The video antenna at the tail of a quadcopter is often the first thing to hit the ground, and its holder should survive that.
Datum: midway between two round posts, at the underside of the deck above; y toward the rear, mm.
- Posts 6 in diameter at x = ±17, standing 35 down to the lower deck.
- The holder lies flat against the deck, whose rear edge is at y = 4, with a notch 23 wide from y = -4 rearward.
- SMA bulkhead jack: 6.4 hole, clamps at most 4 of material, and must sit behind the deck edge.
- Its thin coaxial lead, under 3 thick, has to go in sideways with its plugs on.
- Pushed on by hand, no screws; the antenna stays upright in flight.
- 2,000 a year, outdoors.

It has to bend in a crash and spring back, so I choose TPU of 90 Shore A. At this volume it can be injection moulded, and all its features point one way so that a plain two-plate mould will do, with 1° of draft on the outside of rib and sleeves.

Two sleeves, 12 mm long, push over the posts. Their bores are 5.85 mm, so they grip by 0.15 mm, and a small chamfer starts them.

A tongue carries the jack 10 mm behind the posts, clear of the deck edge. It can only be 4 mm thick where the jack clamps, which alone would let the antenna sway. So a rib, 2.5 mm wide at the tongue, runs round it and on to the sleeves, and brings the depth to 10 mm.

The jack's hole opens through a 3 mm neck into an 18 mm wide window under the deck's notch. The lead's plug passes the window, and the lead then slips through the neck.

The model, in FreeCAD:

```python
"""Antenna mount. Drawn on the face that lies against the top plate, sleeves upward."""

from math import radians, sqrt, tan
import FreeCAD as App
import Part
from FreeCAD import Vector

WINDOW_R = 1.2
LEAD_IN = 0.3  # on corners and mouths that meet in assembly
STANDOFF_D = 6
TAIL_NOTCH_W, TAIL_NOTCH_AT = 23, 155
TAIL_POST = (17, 159)
MOUNT_T = 4  # the most that a long-thread SMA jack clamps
MOUNT_BAR = (-7.5, 3.5)
MOUNT_WINDOW_W, MOUNT_WINDOW_END = 18, 5
TONGUE_END, TONGUE_R = 20, 4
SMA_Y, SMA_D, COAX_W = 10, 6.4, 3  # SMA bulkhead, 1/4-36; the lead slips in through the neck
RIB_DEPTH, RIB_START = 10, -2  # a rib runs from sleeve to sleeve round the tongue, and keeps the antenna upright
SLEEVE_D, SLEEVE_L, SLEEVE_GRIP, DRAFT = 9, 12, 0.15, 1  # both sleeves go on with about 60 N


def pair(x, y):
    return [(x, y), (-x, y)]


def rounded(corners, z=0):
    """A polygon through square corners (x, y, radius); a radius of 0 leaves the corner sharp."""
    edges = []
    for i, (x, y, radius) in enumerate(corners):
        next_x, next_y, next_radius = corners[(i + 1) % len(corners)]
        corner, following = Vector(x, y, z), Vector(next_x, next_y, z)
        back = (Vector(corners[i - 1][0], corners[i - 1][1], z) - corner).normalize()
        ahead = (following - corner).normalize()
        start, end = corner + back * radius, corner + ahead * radius
        if radius:
            middle = corner + (back + ahead) * (radius * (1 - sqrt(0.5)))
            edges.append(Part.Arc(start, middle, end).toShape())
        edges.append(Part.LineSegment(end, following - ahead * next_radius).toShape())
    return Part.Wire(edges)


def both_sides(half):
    """The corners of the +x side, followed by their images on the -x side."""
    return [*half, *[(-x, y, radius) for x, y, radius in reversed(half)]]


post_x, window_start = TAIL_POST[0], TAIL_NOTCH_AT - TAIL_POST[1]
half = [(post_x, MOUNT_BAR[0], TONGUE_R), (post_x, MOUNT_BAR[1], 0), (TAIL_NOTCH_W / 2, MOUNT_BAR[1], WINDOW_R), (TAIL_NOTCH_W / 2, TONGUE_END, TONGUE_R)]
rib_t = (TAIL_NOTCH_W - MOUNT_WINDOW_W) / 2


def rib_outline(inset, z):
    """The outline of the rib at height z, with every wall drawn in by inset."""
    inner, outer = MOUNT_WINDOW_W / 2 + inset, TAIL_NOTCH_W / 2 - inset
    low, high = RIB_START + inset, MOUNT_BAR[1] - inset
    rib = [
        (inner, TONGUE_END - rib_t + inset, TONGUE_R - rib_t + inset),
        (inner, low, WINDOW_R - inset),
        (post_x - inset, low, 0),
        (post_x - inset, high, 0),
        (outer, high, WINDOW_R + inset),
        (outer, TONGUE_END - inset, TONGUE_R - inset),
    ]
    return rounded(both_sides(rib), z)


up = Vector(0, 0, MOUNT_T)
plate = Part.Face(rounded(both_sides(half))).extrude(up)
window_half = [(MOUNT_WINDOW_W / 2, window_start, LEAD_IN), (MOUNT_WINDOW_W / 2, MOUNT_WINDOW_END, LEAD_IN)]
window = Part.Face(rounded(both_sides(window_half))).extrude(up)

# SMA hole and its neck, which opens into the window
neck_x = COAX_W / 2
neck_y = SMA_Y - sqrt((SMA_D / 2) ** 2 - neck_x ** 2)
right, left = Vector(neck_x, neck_y, 0), Vector(-neck_x, neck_y, 0)
sma = Part.Wire([
    Part.Arc(right, Vector(0, SMA_Y + SMA_D / 2, 0), left).toShape(),
    Part.LineSegment(left, Vector(-neck_x, 0, 0)).toShape(),
    Part.LineSegment(Vector(-neck_x, 0, 0), Vector(neck_x, 0, 0)).toShape(),
    Part.LineSegment(Vector(neck_x, 0, 0), right).toShape(),
])
plate = plate.cut(window).cut(Part.Face(sma).extrude(up))

rib_inset = (RIB_DEPTH - MOUNT_T) * tan(radians(DRAFT))
rib = Part.makeLoft([rib_outline(0, MOUNT_T), rib_outline(rib_inset, RIB_DEPTH)], True, True)

sleeve_top_r = SLEEVE_D / 2 - SLEEVE_L * tan(radians(DRAFT))
sleeves = [Part.makeCone(SLEEVE_D / 2, sleeve_top_r, SLEEVE_L, Vector(x, y, 0)) for x, y in pair(post_x, 0)]
mount = plate.multiFuse([rib, *sleeves]).removeSplitter()
for x, y in pair(post_x, 0):
    mount = mount.cut(Part.makeCylinder((STANDOFF_D - SLEEVE_GRIP) / 2, SLEEVE_L, Vector(x, y, 0)))

# Lead-in for the standoffs
mouths = [
    edge for edge in mount.Edges
    if isinstance(edge.Curve, Part.Circle)
    and edge.CenterOfMass.z > SLEEVE_L - 0.01
    and edge.Curve.Radius < STANDOFF_D / 2
]
mount = mount.makeChamfer(LEAD_IN, mouths)

result = mount
Part.show(result)
```
